The steel front of a laboratory controller needs a printed, wipeable face. The plate is 211.4 x 177 mm.

Frame screws with heads up to 8 mm sit on 141.2 x 164.3 mm, centred, and must clamp on bare steel. Measured from the centreline (+x left from the front) and the lower edge, switches pass through 13 x 20 mm openings (width x height) at x −72, −42, −12 and 29.5, height 58.5. Their bezels cover 16 x 24.5 mm. Lamps pass through 8 mm holes at x −72, −42 and −12, height 89, and at x −72, height 138; their bezels are 11 mm across.

The snap-in parts hold over plate and face together, so add no more than 0.3 mm. It is placed by hand and cleaned with a damp cloth. We need 600 a year.

Printed polyester film, 0.25 mm thick and self-adhesive, stands up to wiping and stays within the 0.3 mm. A steel-rule die cuts it, which is cheap tooling for 600 a year and cuts outline and openings in one stroke.

Hand placing needs some play, so each opening is 0.75 mm larger all round than the one in the steel: 14.5 x 21.5 mm for switches and 9.5 mm for lamps. With the film centred, the bezels overlap it by 0.75 mm at the narrowest, which is just enough to hide the cut edges if it sits off by all of its play.

The outline needs the same play. Film as large as the plate that sits off by 0.75 mm hangs over the steel's edge by as much, and there the cloth catches and lifts it. The outline is therefore 0.75 mm smaller all round than the plate, 209.9 x 175.5 mm, and film that sits off by all of its play still ends flush with the steel.

At the frame screws the film has notches 10 mm wide, open to the edge. The screws are only 6.35 mm from the plate's edge and 5.6 mm from that of the smaller film, and a closed 10 mm hole would leave a strip of 0.6 mm that soon tears or lifts. The heads then bear on steel.

The model, in build123d:

```python
"""Front foil."""

from build123d import *

T = 1
D = 392
PLATE_W, PLATE_H, PLATE_T, FOIL_T = 211.4, 177, 2, 0.25  # 4U high (IEC 60297); two fill a 19-inch frame
RACK_X = 141.2
RACK_Z = 164.3
FOIL_NOTCH = 10
FOIL_PLAY = 1.5
FACE = D + PLATE_T + FOIL_T
KEY_X, MODE_X, KEY_Z, LAMP_Z, MAINS_LAMP_Z = (-12, -42, -72), 29.5, 58.5, 89, 138
KEY_CUT = (13, 20)
LAMP_HOLE = 8
UP = (0, 0, 1)
RIGHT = (1, 0, 0)
FORE = (0, 1, 0)


def seat(x, y, z, out):
    """A place on a face, with its z axis out of that face."""
    return Plane((x, y, z), x_dir=RIGHT if out[2] else Vector(UP).cross(Vector(out)), z_dir=out).location


PLATE = seat(0, D, PLATE_H / 2, FORE)
KEY_SEATS = [seat(x, FACE, KEY_Z, FORE) for x in (*KEY_X, MODE_X)]
LAMP_SEATS = [*[seat(x, FACE, LAMP_Z, FORE) for x in KEY_X], seat(KEY_X[2], FACE, MAINS_LAMP_Z, FORE)]


def pierce(places, d):
    with Locations(*places):
        Hole(d / 2, 3 * T)


def window(places, size):
    with Locations(*places):
        Box(*size, 6 * T, mode=Mode.SUBTRACT)


with BuildPart() as part:
    with BuildSketch(PLATE * Pos(0, 0, PLATE_T)):
        RectangleRounded(PLATE_W - FOIL_PLAY, PLATE_H - FOIL_PLAY, 1)  # never overhangs the plate, where a cloth would lift it
        with GridLocations(RACK_X, PLATE_H, 2, 2):
            SlotCenterToCenter(PLATE_H - RACK_Z, FOIL_NOTCH, rotation=90, mode=Mode.SUBTRACT)
    extrude(amount=FOIL_T)
    window(KEY_SEATS, [side + FOIL_PLAY for side in KEY_CUT])
    pierce(LAMP_SEATS, LAMP_HOLE + FOIL_PLAY)

result = part.part
```
